- What it does: joins a hanging square post to the turning spindle of an arm's elbow, so that the post can be unscrewed from below with the spindle left in place.
- Datum: spindle axis; z = 0 at the post's sawn top.
- Below: a 100 × 100 mm tube with 8 mm wall, to be joined permanently.
- Above: a brake disc whose underside is at z = 138. The spindle's 89.9 mm spigot comes 14 mm through it.
- Eight M12 × 40 cap screws, heads 18 mm across, go up into the spindle at (±70, ±14) and (±14, ±70). A straight key must reach them.
- A 14 mm hose loom passes down the middle.
- Load: 4.8 kN m of bending from any side, with every pick. The 180 kg load brings 2.9 kN m of it; the rest is the arm's own weight, and stays on.
- 60 a year.

The weld to the post sees every pick, so it decides the lower end. Four milled flats, 120 mm apart, lie parallel to the post's faces and leave a 10 mm land all round, enough for an 8 mm fillet. A 12 mm spigot of 83.6 mm centres the hub inside the tube.

The same flats free the screws. Their centres are 70 mm out and the flats only 60, so each 18 mm head passes with 1 mm to spare, and a key comes straight up beside the post.

At the top is a 164 mm flange, 16 mm thick. Bending puts about 17 kN on the outermost screws. A 90 mm bore takes the spindle's spigot and continues down to 30 mm above the post, where the way narrows to 60 mm. That thick floor backs up the weld, and the loom still passes freely.

Turned from thick S355 tube, the hub needs no forging, and it welds well to the post. Above the floor, the thinnest wall, behind a flat, is 15 mm.

CAD program (build123d, mm):

```python
"""Post hub."""

from functools import cache
from build123d import *

CLEAR = {5: 5.5, 6: 6.6, 8: 9, 10: 11, 12: 13.5, 16: 17.5, 20: 22}
WELD_PLAY = 0.4  # round a piece that is welded into a hole
ELBOW_DISC_Z = 2738
ELBOW_FLANGE = 164
ELBOW_SPIGOT = 90
ELBOW_SCREW_AT = (70, 14)  # two beside each face of the post, put in from below
POST_HUB_D, POST_HUB_FLATS, POST_HUB_Z = 150, 120, 2600  # 10 mm of land all round the post, for an 8 mm fillet in which a pick's 2.9 kN m cycles about 43 MPa
POST_HUB_FLANGE_T, POST_HUB_FLOOR, POST_HUB_WAY, DROP_WALL = 16, 30, 60, 8
ARM = (100, 100, 5)
SIDES = (-1, 1)
DROP = (*ARM[:2], DROP_WALL)


def square(a, b=None):
    return [(i * a / 2, j * (b or a) / 2) for i in SIDES for j in SIDES]


ELBOW_BOLTS = [p for x, y in (ELBOW_SCREW_AT, ELBOW_SCREW_AT[::-1]) for p in square(2 * x, 2 * y)]


def turned(*corners):
    """Half a section about z through corners (diameter, z) or (diameter, z, chamfer)."""
    plain, points = [Vector(c[0] / 2, c[1]) for c in corners], []
    for k, (p, c) in enumerate(zip(plain, corners)):
        points += [p + (q - p).normalized() * c[2] for q in (plain[k - 1], plain[(k + 1) % len(plain)])] if len(c) == 3 else [p]
    with BuildSketch(Plane.XZ) as sketch:
        Polygon(*[(p.X, p.Y) for p in points], align=None)
    return sketch.sketch


def holes(d, places, deep=200):
    """Holes along z, deep to each side of their places."""
    with Locations(*places):
        Cylinder(d / 2, 2 * deep, mode=Mode.SUBTRACT)


@cache
def make_post_hub():
    """Its flats lie over the faces of the post, and leave the screws and their key a straight way."""
    top, spigot = ELBOW_DISC_Z - POST_HUB_Z, DROP[0] - 2 * DROP[2] - WELD_PLAY
    under = top - POST_HUB_FLANGE_T
    with BuildPart() as part:
        revolve(turned((POST_HUB_WAY, -12, 1), (spigot, -12, 1), (spigot, 0), (POST_HUB_D, 0, 0.5), (POST_HUB_D, under), (ELBOW_FLANGE, under, 1), (ELBOW_FLANGE, top, 1),
                       (ELBOW_SPIGOT, top, 1), (ELBOW_SPIGOT, POST_HUB_FLOOR), (POST_HUB_WAY, POST_HUB_FLOOR, 1)), Axis.Z)
        with PolarLocations(POST_HUB_FLATS / 2, 4):
            Box(POST_HUB_D, POST_HUB_D, under, align=(Align.MIN, Align.CENTER, Align.MIN), mode=Mode.SUBTRACT)
        holes(CLEAR[12], ELBOW_BOLTS)
    return part.part


result = make_post_hub()
```
